Dust and chips fall on a linear stage, and a fixed cover must keep them off its screw and rails. With heights from the machine bed, it rests at 74 on two supports, each 54 mm wide and 12 long, 534 apart, with M3 threads at ±22 from the centreline. It fits between end plates 546 apart, whose tops run level at 77 out to ±32 and slope to 70 at ±54. The carriage's deck passes below at 64, its raised edges run outside ±55, and tooling passes above at 79. The frame's side walls end at 57, with inner faces at ±53. A grease nozzle must get in from the sides, and the cover must come out lengthwise under the tooling, once the end plate away from the motor is off. Nobody leans on it. Yearly need: 500.

To slide out lengthwise the cover needs one constant section, which is what an extrusion gives. It is 6061-T6, sawn to 545 mm for half a millimetre of room at each end, then drilled in a jig and anodised.

The top is 3 mm thick over its flat middle, from the supports at 74 to the plates' line at 77, so it stays 2 mm below the tooling. That thickness takes the heads of four countersunk M3 screws. The wings, 1.9 mm thick, follow the plates' slope out to ±53, level with the inner faces of the walls, so falling chips land outside.

Each wing turns down into a lip that ends at 66. The lip stiffens the long edge, clears the deck by 2 mm and leaves a 9 mm gap above the wall for the nozzle. Over the 534 mm span the cover sags less than 0.1 mm under its own 0.4 kg, but about 65 N in the middle would press it onto the deck.

The model, in build123d:

```python
"""Cover."""

from build123d import *

CLEARANCE = {3: 3.4, 4: 4.5, 5: 5.5}
BASE_L = 546
END_X = BASE_L / 2
SUPPORT_T = 12
TOWER_Z = 74
SUPPORT_X = END_X - SUPPORT_T / 2
RIDGE = (32, 77)
EAVE = (54, 70)
COVER_L, COVER_Y, COVER_LIP_Z, COVER_WING = 545, 53, 66, 2
COVER_SCREW_Y = 22
COUNTERSINK_D = 6.8
SIDES = (-1, 1)


def grid(length, width):
    return [(a * length / 2, b * width / 2) for b in SIDES for a in SIDES]


COVER_HOLES = grid(2 * SUPPORT_X, 2 * COVER_SCREW_Y)


def symmetric(*half):
    """A sketch from the corners (x, y) or (x, y, radius) of its right half, from the bottom up."""
    corners = [*half, *((-c[0], *c[1:]) for c in reversed(half))]
    with BuildSketch() as outline:
        Polygon(*(c[:2] for c in corners), align=None)
        for x, y, radius in (c for c in corners if len(c) == 3):
            fillet(outline.vertices().sort_by_distance((x, y, 0))[0], radius)
    return outline.sketch


def from_above(points, z):
    return Locations(*((x, y, z) for x, y in points))


def cover_section():
    """A flat top with wings at the slope of the end plates, each ending in a lip."""
    slope = (RIDGE[1] - EAVE[1]) / (EAVE[0] - RIDGE[0])
    inner = COVER_Y - COVER_WING
    knee = RIDGE[0] + (RIDGE[1] - COVER_WING - TOWER_Z) / slope
    return symmetric(
        (knee, TOWER_Z, 6), (inner, RIDGE[1] - COVER_WING - slope * (inner - RIDGE[0]), 1), (inner, COVER_LIP_Z, 0.5),
        (COVER_Y, COVER_LIP_Z, 0.5), (COVER_Y, RIDGE[1] - slope * (COVER_Y - RIDGE[0]), 3), (*RIDGE, 8))


section = Plane.YZ * cover_section()
with BuildPart() as cover:
    extrude(section, COVER_L / 2, both=True)
    with from_above(COVER_HOLES, RIDGE[1]):
        CounterSinkHole(CLEARANCE[3] / 2, COUNTERSINK_D / 2, counter_sink_angle=90)

result = cover.part
```
